The front window of a PCR cabinet slides up and down by hand and hangs on a counterweight. Design the guide for its side edges; one drawing should serve left and right.

The pane is 1280 mm wide, 700 mm high and 5 mm thick, and runs between walls 1290 mm apart. It leans back 5 degrees. Heights are along the slope, from the pane's lower edge when shut; it rises 370 mm. Each wall has 3.3 mm pilot holes for 4.2 mm screws, 13 mm behind the pane's middle plane, at 35, 285, 535, 785 and 1035 mm.

The worktop limits you to 10.5 mm below the datum, the roof to 1095 mm above it. A strip on the pane's lower edge passes 18 mm from the wall.

The sash weighs 11.8 kg, so its lean puts 5 N on each guide. The hand may need 25 N in all, yet friction must help the pane stay put. Ethanol and UV-C reach the part. 600 a year.

Each edge of the pane needs a smooth channel of constant section, and 600 x 1.09 m makes some 650 m a year, so this is an extruded profile. PVC is kind to glass and stands ethanol. With an assumed friction of 0.35 each guide holds back 0.35 x 5 = 1.8 N, which steadies the pane and leaves the hand force low. How it ages under UV-C has to be tested.

The groove is 6 mm wide for 5 mm glass. The pane enters it by 10 mm with 2.5 mm of side room; pushed fully to one side, it is still 7.5 mm deep in the other guide. The profile stands 15 mm off the wall, 3 mm clear of the strip.

Screws in the groove would meet the glass, so a fin behind it takes five 5.5 mm holes. All walls are 2.5 mm, which lets the profile cool evenly.

At 1090 mm the guide reaches 10 mm past the pane at both ends of its travel. The holes are symmetrical, so it fits either side.

CAD program (OpenSCAD, mm):

```openscad
// Sash guide. Extruded channel with a fin for its screws.
// X runs along the slope from the guide's middle, 535 mm above the pane's lower edge when shut.
// Y runs back from the pane's middle plane, Z off the wall.

$fn = 96;

CLEAR = 5.5;
SASH_D = 27;
SASH_H = 700;
TRAVEL = 370;
// the pane lies 10 deep, with 2.5 of room each side
GROOVE = 6;
GUIDE_W = 15;
GUIDE_WALL = 2.5;
GUIDE_OVER = 10;
GUIDE_L = SASH_H + TRAVEL + 2 * GUIDE_OVER;
GUIDE_SCREW_D = 40;
GUIDE_SCREWS = [-500, -250, 0, 250, 500];

half = GROOVE / 2 + GUIDE_WALL;
eps = 0.01;

// Round holes through the sheet that lies on the XY plane.
module holes(places, d, sheet) {
    for (p = places)
        translate([p[0], p[1], -eps])
            cylinder(d = d, h = sheet + 2 * eps);
}

module profile() {
    difference() {
        union() {
            translate([-half, 0])
                square([2 * half, GUIDE_W]);
            square([GUIDE_SCREW_D - SASH_D + 7, GUIDE_WALL]);
        }
        translate([-GROOVE / 2, GUIDE_WALL])
            square([GROOVE, GUIDE_W]);
    }
}

module guide() {
    difference() {
        rotate([90, 0, 90])
            linear_extrude(height = GUIDE_L, center = true)
                profile();
        holes([for (s = GUIDE_SCREWS) [s, GUIDE_SCREW_D - SASH_D]], CLEAR, GUIDE_WALL);
    }
}

guide();
```
